- Visible edge along each end of a vehicle's roller deck. It hides a deck beam with its screws, and meets a carton that skews.
- Datum: the beam's load-side face, its foot and its middle; sizes in mm.
- Beam: 78 high, 1,284 long, its foot reaching 44 outward. M6 threads at ±615, 62 up, reached from the load side.
- A sloping nose cover begins 48 outward, level with the beam's foot.
- The vehicle's sides are ±650 from the middle.
- The carton's underside runs 65 up.
- At the rear end, a chain guard of 1.5 sheet lies against the rail's lip and shares its two screws. Its own face meets the carton there, 60 inward from the beam.
- Loads: knocks from a carton of up to 500 kg moving slowly, and people leaning on it.
- Must come off with ordinary tools. 400 a year.

The beam is strong enough to take the carton, so the rail only has to wrap it smoothly. It is a cap of 1.9 mm DC01, laser-cut and folded, that hooks over the beam from above.

On the load side a lip hangs down 28 mm and lies flat against the beam. A carton that touches it pushes on the beam. The top rests on the beam's upper edge along its whole length, so a leaning person doesn't bend it, and two M6 screws near the ends are enough.

The rail's screw holes are 58 up, 4 mm lower than the beam's threads in the brief. An M6 button head is 10.5 mm across and stands 3.3 mm proud; at 62 up it would reach 67.25, which is 2.25 mm above the carton's underside, and a carton that slides along the front rail would catch on it. At 58 up it reaches 63.25 and stays 1.75 mm below the carton. The lip keeps 2.7 mm of sheet under each hole.

The rail can't be screwed to threads at 62 up, so I ask the beam's designer to bring them down 4 mm, to 58 up. I ask the chain guard's designer for the same 4 mm at the screw holes in its lip and at the holes in its face through which the screws go in.

The outer face is 79.5 mm high. It comes down to 0.5 mm above the nose cover, a seam that lets either piece be removed alone. The rail is 50 mm deep, so its face is in line with the cover's edge.

Both ends fold inward and close the view into the beam at the vehicle's sides.

The model, in FreeCAD:

```python
"""Rail. Its origin is the middle of its outer face's lower edge, 48.1 outward from the beam's load-side face and 0.5 above the beam's foot; y points to the load, z up.
RAIL and RAIL_SCREWS are places in the vehicle, measured from its middle and up from the floor."""

import FreeCAD as App
import Part
from FreeCAD import Vector

COVER_T = 1.9
COVER_R = 2
CLEARANCE = {3: 3.4, 4: 4.5, 5: 5.5, 6: 6.6, 8: 9, 10: 11, 12: 12.5, 16: 17, 22: 22.5}  # holes for screws and panel fittings
HALF_WIDTH = 650
FRAME_TOP = 320
BULKHEAD_Y = 730  # half the frame's length
RAIL_DEPTH, RAIL_TOP = 50, 400
RAIL_LIP, RAIL_SCREW_X, RAIL_SCREW_Z, SEAM = 28, 615, 378, 0.5  # the screws' heads stay below the carton's underside
RAIL_Y = BULKHEAD_Y + RAIL_DEPTH
SIDES = (-1, 1)
RIGHT = Vector(1, 0, 0)
BACK = Vector(0, 1, 0)
UP = Vector(0, 0, 1)

RAIL = Vector(0, -RAIL_Y, FRAME_TOP + SEAM)
RAIL_SCREWS = [Vector(side * RAIL_SCREW_X, -BULKHEAD_Y, RAIL_SCREW_Z) for side in SIDES]


def folded(line, t, radius, normal):
    """Section of a folded sheet that lies to the left of line, seen against normal; radius is the inside radius of all bends, which are square and turn left."""
    ways = [(b - a).normalize() for a, b in zip(line, line[1:])]
    lefts = [normal.cross(way) for way in ways]
    shifts = [lefts[0], *(a + b for a, b in zip(lefts, lefts[1:])), lefts[-1]]
    others = [p + shift * t for p, shift in zip(line, shifts)]
    corners = line + others[::-1]
    bends = len(line) - 2
    radii = [0] + [radius + t] * bends + [0, 0] + [radius] * bends + [0]
    edges = []
    last = corners[-1]
    for k, (p, r) in enumerate(zip(corners, radii)):
        before = (corners[k - 1] - p).normalize()
        after = (corners[(k + 1) % len(corners)] - p).normalize()
        start, end = p + before * r, p + after * r
        edges.append(Part.LineSegment(last, start).toShape())
        if r:
            center = p + (before + after) * r
            middle = center + (p - center).normalize() * r
            edges.append(Part.Arc(start, middle, end).toShape())
        last = end
    return Part.Face(Part.Wire(edges))


def holes(shape, places, d, own, reach=14):
    """Holes from places towards the front; own is where the piece lies among them."""
    for place in places:
        shape = shape.cut(Part.makeCylinder(d / 2, reach, place - own, BACK * -1))
    return shape


height, bend = RAIL_TOP - FRAME_TOP - SEAM, COVER_T + COVER_R + SEAM
length = HALF_WIDTH - bend

section = folded([Vector(0, RAIL_DEPTH, height - RAIL_LIP), Vector(0, RAIL_DEPTH, height), Vector(0, 0, height), Vector(0, 0, 0)], COVER_T, COVER_R, RIGHT)
rail = section.translated(RIGHT * -length).extrude(RIGHT * (2 * length))

section = folded([Vector(-HALF_WIDTH, RAIL_DEPTH, 0), Vector(-HALF_WIDTH, 0, 0), Vector(HALF_WIDTH, 0, 0), Vector(HALF_WIDTH, RAIL_DEPTH, 0)], COVER_T, COVER_R, UP)
rail = rail.fuse(section.extrude(UP * (height - bend))).removeSplitter()

rail = holes(rail, RAIL_SCREWS, CLEARANCE[6], RAIL)

result = rail
Part.show(result)
```
